A survey antenna has to stand upright on the top shelf of a rover's tower. Design the piece between the two.

The shelf's upper face is the datum. The shelf is clear acrylic, 5 mm thick, with a 6.6 mm hole; there is free space for a screw head below it. The antenna weighs 380 g and measures 166 mm across. It has a flat foot 36 mm wide and a female 5/8-11 thread, 22 mm deep, and is screwed on by hand.

The rover shakes on gravel and, without payload, can brake as hard as its tracks grip, about 1 g, so the acrylic mustn't be loaded at the hole's edge. Users take the antenna off after each outing, and it may meet dew. One for each rover, 300 a year.

Acrylic cracks from point loads, so I spread the antenna's rocking over a foot 30 mm across and 5 mm thick. The antenna's own foot then tightens down on metal, not on the shelf.

Above the foot stand 20 mm of stud, 2 mm short of the antenna's thread depth, so that it seats before it bottoms. The first 4 mm are a neck of 12.8 mm, just under the thread's root. The threading tool runs out there, and the antenna can be screwed fully down. A chamfered tip helps to start it by hand.

From below, an M6 thread 12 mm deep takes one screw through the shelf. The neck leaves 3.4 mm of wall round it. The screw is an M6 x 16 with a large washer, 18 mm across and 1.6 mm thick, under its head, so 9.4 mm of it reach into the stud. Tightened to 2 N m it clamps with about 1.7 kN and presses the acrylic with 8 MPa; without the washer, its 10.5 mm head would press with 32 MPa, right at the hole's edge.

Only friction would keep a round foot from turning with the antenna. At a friction of 0.2 on the acrylic that is about 3.5 N m, while 40 N from each hand at the antenna's rim make 6.6 N m; unscrewing the antenna could then loosen the M6 screw too. So the foot has two flats, 27 mm across and each 13 mm long, for a spanner less than 5 mm thick that holds it while the antenna goes on or off.

I turn it from 304 stainless, mill the flats and passivate it. It stands dew and daily screwing without a coating that could wear off the thread.

The model, in CadQuery:

```python
"""Antenna stud."""

from math import radians, tan
import cadquery as cq

STUD_FOOT = (30, 5)
STUD_FLATS = 27  # across the foot, for a spanner thinner than the foot
STUD_THREAD = 15.875
STUD_LONG = 20
COARSE = {2.5: 0.45, 3: 0.5, 4: 0.7, 5: 0.8, 6: 1, 12: 1.5}


def revolved(*profile):
    """A solid turned about z, from (diameter, z) points."""
    points = [(d / 2, z) for d, z in profile]
    return cq.Workplane("XZ").polyline(points).close().revolve(360, (0, 0), (0, 1))


def pilot_depth(d, depth):
    return depth + 2.5 * COARSE[d]


def tapped(d, depth):
    """A blind tapped hole down from z = 0, with its pilot."""
    core, floor = d - COARSE[d], pilot_depth(d, depth)
    return revolved((0, 0), (d, 0), (d, -depth), (core, -depth), (core, -floor), (0, -floor - core / 2 / tan(radians(70))))


STUD_TOP, STUD_NECK, STUD_TAP = STUD_FOOT[1] + STUD_LONG, (12.8, 4), 12
STUD_PROFILE = [(STUD_FOOT[0], 0), (STUD_FOOT[0], STUD_FOOT[1] - 0.5), (STUD_FOOT[0] - 1, STUD_FOOT[1]), (STUD_NECK[0], STUD_FOOT[1]), (STUD_NECK[0], STUD_FOOT[1] + STUD_NECK[1]),
                (STUD_THREAD, STUD_FOOT[1] + STUD_NECK[1]), (STUD_THREAD, STUD_TOP - 1.5), (STUD_THREAD - 3, STUD_TOP)]

flats = (
    cq.Workplane("XY")
    .rarray(1, STUD_FLATS + STUD_FOOT[0], 1, 2)
    .rect(STUD_FOOT[0], STUD_FOOT[0])
    .extrude(STUD_FOOT[1])
)

result = (
    revolved((0, 0), *STUD_PROFILE, (0, STUD_TOP))
    .cut(tapped(6, STUD_TAP).rotate((0, 0, 0), (1, 0, 0), 180))
    .cut(flats)
)
```
